- Non-slip underside for the swivelling foot of a child's toilet ladder.
- The foot is a hard PP shoe with a waisted outline, 123.5 mm long and 57 mm wide at its edge. That edge is 1.5 mm high, stands 0.8 mm proud of the shoe above it, and has its underside 2.5 mm above the floor.
- Must go on by hand without glue, and stay on when the ladder is dragged or lifted.
- Load: 735 N on one foot, together with an outward push that only friction resists.
- Wet tiles, cleaning agents; no marks on the floor.
- Room: 70 mm wide at most.
- 200,000 a year, two per ladder.

PP takes glue badly, so the sole holds by its own stretch. It is a shallow tray whose inner bead reaches about 0.7 mm over the shoe's edge, all the way round. TPE is soft enough to be stretched on by hand and grips wet tiles.

The same softness makes the tool simple: the bead strips off the core, so this undercut needs no slide.

The floor is 2.5 mm thick, the height the shoe leaves. The side wall is 1.6 mm, thin enough to stretch, and brings the sole to 127 × 60 mm. The rim stands 6 mm high, which covers the hard edge and gives the bead some depth above it. Its outside is bevelled at the bottom and the top, so the sole doesn't catch when the foot is dragged.

CAD program (CadQuery, mm):

```python
"""Sole. A tray whose bead is stretched over the lip of the foot."""

import cadquery as cq

SOLE = [(0, -71), (23, -69), (33, -51), (25, -27), (17, -7), (25, 13), (33, 37), (23, 55), (0, 57)]  # guide points
SOLE_T, SOLE_RIM, SOLE_WALL = 2.5, 6, 1.6
LIP_W, LIP_H = 0.8, 1.5  # under the sole's bead


def mirrored(p):
    return cq.Vector(-p.x, p.y, p.z)


def triples(points):
    """Each guide point of half an outline between its two neighbours."""
    points = [mirrored(points[1]), *points, mirrored(points[-2])]
    return list(zip(points, points[1:], points[2:]))


def inset(guides, distance, z=0):
    """The guide points of half an outline, moved inward by a distance and up to a height."""
    moved = []
    for a, b, c in triples([cq.Vector(x, y, 0) for x, y in guides]):
        u, v = (b - a).normalized(), (c - b).normalized()
        moved.append(b + cq.Vector(-u.y - v.y, u.x + v.x, 0) * (distance / (1 + u.dot(v))) + cq.Vector(0, 0, z))
    return moved


def half_ring(points):
    """The smooth curve that guide points lead, square to the middle plane at both ends."""
    near = triples(points)
    through = [(a + b * 4 + c) * (1 / 6) for a, b, c in near]
    tangents = [(c - a) * 0.5 for a, b, c in (near[0], near[-1])]
    parameters = [float(i) for i in range(len(points))]
    return cq.Edge.makeSpline(through, tangents=tangents, parameters=parameters, scale=False)


def ring(points):
    return cq.Wire.assembleEdges([half_ring(points), half_ring([mirrored(p) for p in points[::-1]])])


def skin(steps):
    """A solid with straight bands between rings of guide points; both ends are flat."""
    return cq.Workplane(obj=cq.Solid.makeLoft([ring(p) for p in steps], True))


lip, bead = SOLE_T + LIP_H, SOLE_WALL + LIP_W - 0.1
steps = [inset(SOLE, d, z) for d, z in ((0.8, 0), (0.2, 0.8), (0, SOLE_RIM - 0.8), (0.9, SOLE_RIM))]
hollow = [inset(SOLE, d, z) for d, z in ((SOLE_WALL, SOLE_T), (SOLE_WALL, lip), (bead, lip + 0.1), (bead - 0.1, SOLE_RIM + 1))]

result = skin(steps).cut(skin(hollow))
```
